An arm of an unloading robot slides sideways on two parallel rails. Something must end its travel mechanically at each end if the drive overruns.

- The mounting face lies between the rails, whose facing sides are 33 mm apart. It has one M6 thread, 8 mm deep, on the centre line.
- Two carriages, one on each rail, arrive together. Their end faces begin 2.3 mm above the mounting face and 7.5 mm either side of the centre line.
- Travel must end with those faces 7 mm from the thread's axis.
- A plate passes 22 mm above the mounting face; nothing may touch it.
- 21 kg arrives at 0.2 m/s, with up to 450 N behind it. The drive's rotor and ball screw turn at 3000 rpm and bring about 1 J more.
- The stop at the open end goes on after the arm, and comes off for service.

Make 80 a year.

The simplest stop is a small block on one screw, which comes off in a moment. I cut it by laser from 8 mm 6061-T6: 12 mm along the rails and 30 mm across.

A block 14 mm long would stop the carriages at the required 7 mm by itself, but on their end caps, which are plastic, keep the balls in and are not meant to take a blow. So I ask the designer of the plate that rides on the carriages for a metal bar under it, 143 mm long, 10 mm wide and 20 mm high. It runs between the carriages, down to 2 mm above the mounting face and 1 mm past them at both ends, and its screws must stand the same push and blow as this stop. Until that bar is fixed, the stop is not ready for use: the block would meet the carriages on their caps, 6 mm from the thread's axis instead of 7 mm.

Half of 12 mm puts the contact face 6 mm from the thread's axis. The bar meets it with the carriages still 1 mm away, so travel ends with their faces at the required 7 mm, and the block works either way round. The bar touches it over 10 mm of width and 6 mm of height, which makes 60 mm², so 450 N presses with 7.5 MPa. The block's 30 mm width leaves 1.5 mm to each rail. Should the bar ever come off, the block still catches the carriages, though on their caps and 1 mm late: inside the rounded corners its flat face covers 5.5 mm of each. The blow on arrival is still to be tested: 21 × 0.2² / 2 = 0.42 J from the arm and about 1 J from the drive's spinning parts, 1.4 J in all. The bar pushes in line with the screw, so one screw does not have to resist turning.

The M6 hole is 6.6 mm wide and leaves 2.7 mm of wall towards each contact face. The screw head is 10 mm wide and stays 1 mm behind those faces, clear of the bar. With its screw head the stop stands 14 mm high, 8 mm below the passing plate. The corners are rounded by 2 mm.

The part in build123d (millimetres):

```python
"""Spread stop."""

import math
from collections import namedtuple
from build123d import *

X, Y, Z = Vector(1, 0, 0), Vector(0, 1, 0), Vector(0, 0, 1)
CUT = Mode.SUBTRACT
CLEARANCE = {3: 3.4, 4: 4.5, 5: 5.5, 6: 6.6, 8: 9}
HEAD_D = {3: 5.5, 4: 7, 5: 8.5, 6: 10, 8: 13}
DRILL_POINT = 118
SPREAD_STOP = (12, 30, 8)  # a bar under the arm's plate meets it, 1 ahead of the carriages' plastic end caps
Drilling = namedtuple("Drilling", "kind at along d depth blind pitch sink counterbore screw", defaults=(False, 0, 0, None, 0))


def at(origin, z=Z, x=None):
    """A place whose z points along z."""
    return Location(Plane(origin, x_dir=x or (Y if abs(z.X) > 0.9 else X), z_dir=z))


def clear(points, along, m, depth, counterbore=0, sunk=False):
    """Clearance holes for screws of size m, entered from the side of the head."""
    recess = (math.ceil(HEAD_D[m] + 1), counterbore) if counterbore else None
    return [Drilling("drill", Vector(p), along, CLEARANCE[m], depth, sink=2.24 * m * sunk, counterbore=recess, screw=m) for p in points]


def pilot(hole):
    """Diameter and full depth of the drill that goes first."""
    if hole.kind == "tap":
        return round(hole.d - hole.pitch + 0.01, 1), hole.depth + 3 * hole.pitch * hole.blind
    if hole.kind == "ream":
        return round(hole.d) - (0.2 if hole.d > 6 else 0.1), hole.depth + hole.blind
    return hole.d, hole.depth


def point_length(d):
    return d / 2 / math.tan(math.radians(DRILL_POINT / 2))


def half_section(profile):
    """The sketch of a round piece from (diameter, z) corners."""
    return Face(Wire.make_polygon([(d / 2, 0, z) for d, z in profile]))


def drill(holes):
    """Cuts holes into the part being built."""
    cutters = []
    for h in holes:
        rim = [(h.d, 0)]
        if h.sink:
            rim = [(h.sink, 0), (h.d, (h.sink - h.d) / 2)]
        if h.counterbore:
            rim = [(h.counterbore[0], 0), h.counterbore, (h.d, h.counterbore[1])]
        floor = [(0, h.depth)]
        if h.blind and h.kind != "bore":
            d, depth = pilot(h)
            floor = [(d, h.depth), (d, depth)] * (d < h.d) + [(0, depth + point_length(d))]
        cutters.append(at(h.at, h.along) * Solid.revolve(half_section([(0, 0), *rim, (h.d, h.depth), *floor]), 360, Axis.Z))
    add(cutters, mode=CUT)


SPREAD_STOP_SCREW = clear([(0, 0, SPREAD_STOP[2])], -Z, 6, SPREAD_STOP[2])

with BuildPart() as part:
    with BuildSketch():
        RectangleRounded(*SPREAD_STOP[:2], 2)
    extrude(amount=SPREAD_STOP[2])
    drill(SPREAD_STOP_SCREW)

result = part.part
```
